- Turns an endless toothed belt round at each end of a telescopic robot arm's first stage. It transmits no torque.
- Datum: the stage's side face and the sheave's axis.
- Belt: HTD 5M, 15 mm wide, teeth 2.1 mm high and facing inward, centred 10.5 mm off the face. Clamps elsewhere hold the strands with their tooth roots 30.1 mm each side of the axis.
- Bearings: two, 28 mm outside and 7 mm wide, lying 2 to 9 mm and 12 to 19 mm off the face. Their outer rings turn.
- Room: 27.5 mm between the stages; a guide rail ends 35 mm from the axis.
- Load to 1.3 kN, about 270 rpm, reversing.
- 1,600 a year.

Since the sheave only guides the belt, it needs no teeth. The belt rides on its tooth tips, so the body's radius is 30.1 − 2.1 = 28 mm. A plain 56 mm cylinder can be turned from 6061-T6 bar and adds little weight to a stage that starts and stops every cycle.

Flanges 1.5 mm thick leave 16 mm for the 15 mm belt. They rise to 60 mm diameter, about as high as the tooth roots, and stay 5 mm clear of the rail's end.

The sheave is 19 mm wide and starts 1 mm off the stage. Each bearing sits 1 mm inside its end, against a land 3 mm wide and 25 mm in bore. The outer rings turn under load and would creep in a loose seat, so the seats are 27.99 mm for a press fit.

The part in CadQuery (millimetres):

```python
"""Sheave."""

import cadquery as cq

BEARING_D = 28
BEARING_W = 7
BEARING_SEAT = BEARING_D - 0.01  # M7: the outer rings turn, so they are pressed
IDLER_LIP = 1
SHEAVE_D = 56
SHEAVE_RIM = 60
SHEAVE_FLANGE = 1.5
SHEAVE_COLLAR = 2
DOUBLING_W = 15
SHEAVE_W = DOUBLING_W + 4


def roller(rim, collar, width):
    """rim: the outside as corners (radius, z from the roller's near end)."""
    seat, land, deep, start = BEARING_SEAT / 2, BEARING_D / 2 - 1.5, IDLER_LIP + BEARING_W, collar - IDLER_LIP
    inside = [(seat + 0.5, width), (seat, width - 0.5), (seat, width - deep), (land, width - deep), (land, deep), (seat, deep), (seat, 0.5), (seat + 0.5, 0)]
    return (
        cq.Workplane("XZ")
        .polyline([(r, start + z) for r, z in rim + inside])
        .close()
        .revolve(360, (0, 0), (0, 1))
    )


r, rim, flange, w = SHEAVE_D / 2, SHEAVE_RIM / 2, SHEAVE_FLANGE, SHEAVE_W

result = roller([(rim, 0), (rim, flange), (r, flange), (r, w - flange), (rim, w - flange), (rim, w)], SHEAVE_COLLAR, w)
```
